A palletizing robot stands on a steel column, and this part spreads the column's load onto a concrete floor. The column is a 320 mm tube welded upright on the part's middle. Four upright ribs, 12 mm thick, are welded along the diagonals and run from 175 to 440 mm from that middle. Swinging the arm tips the stand with up to 15 kN m, in any direction. The dealer sets M20 anchors and needs room for a spanner on each. The floor space is 900 x 900 mm, in a wet hall, and 400 are needed a year.

The load can come from any side, so the plate is square and its anchors are symmetrical. At 800 x 800 mm it holds the ribs' ends and stays inside the floor space.

Eight anchors stand in pairs beside the ribs, at (±350, ±250) and (±250, ±350). The farthest are 424 mm along the diagonal, so 15 kN m pulls each with 15,000 x 424 / 740,000 = 8.6 kN. Each hole's centre is 65 mm from its rib's face, which leaves room for washer and spanner. That lever bends a strip some 130 mm wide to about 41 MPa at 25 mm thickness, low for S235.

The outline with its 30 mm corners and the 26 mm holes are laser-cut in one go. The holes leave 6 mm for anchors that wander in the concrete. Nothing needs machining, and the plate is painted together with the welded stand.

The part in FreeCAD (millimetres):

```python
"""Floor plate."""

import FreeCAD as App
import Part
from FreeCAD import Vector


def corners(x, y):
    return ((x, y), (-x, y), (-x, -y), (x, -y))


PLATE_THICK = 25

piece = Part.makeBox(800, 800, PLATE_THICK, Vector(-400, -400, 0))
upright = [e for e in piece.Edges if abs(e.BoundBox.ZLength - PLATE_THICK) < 0.01]
piece = piece.makeFillet(30, upright)

# for eight M20 anchors
holes = [Part.makeCylinder(26 / 2, PLATE_THICK + 2, Vector(x, y, -1)) for x, y in corners(350, 250) + corners(250, 350)]
piece = piece.cut(holes)

result = piece
Part.show(result)
```
